- Holds the lower end of the lid latch's bracket on a delivery robot.
- Datum: underside of the frame's upper front cross tube, at the frame's front plane, on the robot's centre line.
- The cross tube is 20 mm square 6063 and runs above the datum.
- A 1.2 mm front wall lies on the front plane, with the 3 mm bracket on it. The bracket's lowest 4 mm rivet sits 80 mm below the datum and 26 mm to the left.
- Load: a thief's 300 N pull on the lid tips the bracket, and this rivet is drawn forward with about 110 N.
- A release cable passes through a 9 mm hole centred 8 mm to the left, which must stay clear.
- The bay's tub stands 29 mm behind the front plane.
- One per robot, 20 a year.

Without something stiff behind it, the lowest rivet would pull on 1.2 mm sheet and the bracket would tip with the lid. A short post hanging from the cross tube takes that pull.

I saw it from 20 × 20 × 1.5 tube in 6063-T6, which welds to the tube above and sits flush with the front plane. Centred 26 mm to the left, its edge stays 3.5 mm from the cable's hole, and 9 mm remain to the tub.

At the weld the bending is 110 N × 80 mm = 8.8 N m. Over 637 mm³ that is 14 MPa, low enough for metal softened by welding.

The post is 90 mm long, which leaves 10 mm below the centre of the 4.1 mm rivet hole. Its lower end stays open, so welding traps no air.

CAD program (OpenSCAD, mm):

```openscad
/*
Latch post.

X points up, Y right, Z forward. The origin is the post's middle: 45 below the brief's datum, 10 behind the front plane and 26 to the left.
*/

$fn = 96;

TUBE = 20;
TUBE_WALL = 1.5;
FRAME_TOP = 550;
POST_Z1 = FRAME_TOP - TUBE;
RIVET_HOLE = 4.1;
BRACKET_RIVET = [26, 450];
LATCH_POST_L = 90;

module tube(length, width, height) {
    rotate([90, 0, 90])
        linear_extrude(length, center = true)
            difference() {
                square([width, height], center = true);
                square([width - 2 * TUBE_WALL, height - 2 * TUBE_WALL], center = true);
            }
}

difference() {
    tube(LATCH_POST_L, TUBE, TUBE);
    translate([BRACKET_RIVET[1] - POST_Z1 + LATCH_POST_L / 2, 0, 0])
        cylinder(d = RIVET_HOLE, h = 2 * TUBE, center = true);
}
```
